Between the gate's pin and the two front wheels of a vacuum valve's folding carriage goes this front half, 400 a year, unlubricated and baked at 150 °C. The wheels' axis is 18.5 mm ahead of the gate's pin under compression; the wheels are 4.3 mm thick, with inner faces 23.9 mm either side of the middle, and their 3.96 mm headed pins grip 10.4 mm, of which wheel and play take 3.7 mm. On the gate's pin each side is free from 8.6 mm off the middle, at a gate boss, to 12.3 mm, at a toggle link, and the gate's flat back lies 4.2 mm above the pin's centre: while rolling, this half slopes 5.3° down to the front and must support the gate level ahead of the pin, as the rear half's flat top does behind it, and when shut it slopes 10°, must leave the gate free to settle on its seat, and carries 457 N lengthwise.

One edge of the crossbar keeps the gate from tipping forward; the rear half's top keeps it from tipping back, and between them it lies level. The edge lies 7.4 mm ahead of the gate's pin and 4.9 mm above the centre line. At 5.3° that edge stands 4.2 mm above the pin and touches the gate's back; at 10° it drops to 3.55 mm, so the gate is free by 0.65 mm.

The crossbar also carries the load from the ears out to the wheels. Half of 457 N at a lever of 15.6 mm is 3,560 N·mm, which on a bar 5.6 mm long and 9.8 mm high gives about 70 MPa. That is well within 304.

The ears are 3.5 mm thick to fit between boss and toggle. They are only 7.4 mm high, with rounded ends, to stay off the gate's back as the half tilts. The legs are 6.7 mm thick, which fills the wheel pins' grip.

I mill it from solid and ream each pair of pivots in line, so that the wheels and the gate's pin stay parallel.

CAD program (CadQuery, mm):

```python
"""Fore carriage."""

from math import sqrt
import cadquery as cq

EDGE, PLAY, SIDE = 0.3, 0.04, 0.1      # edge break; running play on a diameter; play beside a link
CASE_T = 25
CASE_WALL = 2.5
GATE_T = 2.7
GATE_GAP, LIFT = 0.2, 1.5                                 # off the seat when shut; drawn back to roll
GIVE = 0.1                                                # the lift that is lost under load, in the play of wheels and rollers
PIN_D = 4
EYE = 3.7
PIN_UP = 4.2
WHEEL_D = 19.6
WHEEL_Z = 23.9
WHEEL_WEB = 3.4                                           # the axle's coated head stands proud, and keeps the wheel off the narrow wall
FORE_L, FORE_T, FORE_BAR_END = 18.5, 9.8, 13
TOGGLE_Z = 12.3
EAR_W = 3.5
NOSE = 4
CORNER = 3
THIN = 3
THICK = 4
BEAR = PLAY / 2                                           # eyes lie this much further out, so that play costs no squeeze
FORE_HOLES = (-BEAR, FORE_L + BEAR)
SEAT_Y = CASE_T / 2 - CASE_WALL
GRIP = THICK + 2 * THIN + 4 * SIDE
CARRIAGE_Z = WHEEL_Z - SIDE
LEG_Z = CARRIAGE_Z + WHEEL_WEB + 3 * SIDE - GRIP
EAR_Z = TOGGLE_Z - SIDE
AXLE_Y = WHEEL_D / 2 - SEAT_Y
RISE_SHUT = SEAT_Y - GATE_GAP + GIVE - GATE_T - PIN_UP - AXLE_Y
RISE = RISE_SHUT - LIFT


def run(length, rise):
    return sqrt(length ** 2 - rise ** 2)


FORE_BAR = (FORE_T / 2 * run(FORE_L, RISE) - PIN_UP * FORE_L) / RISE      # the lifted gate rests on this edge


def both_sides(half):
    return half + [(x, -y) for x, y in reversed(half)]


FORE_PLAN = both_sides([
    (FORE_BAR_END, LEG_Z), (FORE_L + NOSE, LEG_Z), (FORE_L + NOSE, CARRIAGE_Z), (FORE_BAR, CARRIAGE_Z),
    (FORE_BAR, EAR_Z), (-EYE, EAR_Z), (-EYE, EAR_Z - EAR_W), (FORE_BAR, EAR_Z - EAR_W)])

plan = (
    cq.Workplane("XY")
    .polyline(FORE_PLAN).close()
    .extrude(FORE_T / 2, both=True)
    .edges("|Z and (not <X) and (not >X)").fillet(CORNER)
    .edges("|Z and >X").fillet(EDGE)
)

bar = (
    cq.Workplane("XZ")
    .center(FORE_BAR + FORE_L / 2, 0)
    .rect(FORE_L, FORE_T)
    .extrude(WHEEL_Z, both=True)
)
pins = (
    cq.Workplane("XZ")
    .pushPoints([(x, 0) for x in FORE_HOLES])
    .circle(PIN_D / 2)
    .extrude(WHEEL_Z, both=True)
)
profile = (
    cq.Workplane("XZ")
    .center(FORE_L - EYE, 0)
    .rect(2 * FORE_L, 2 * EYE)
    .extrude(WHEEL_Z, both=True)
    .edges("|Y").fillet(CORNER)
    .union(bar)
    .cut(pins)
)

result = plan.intersect(profile)
```
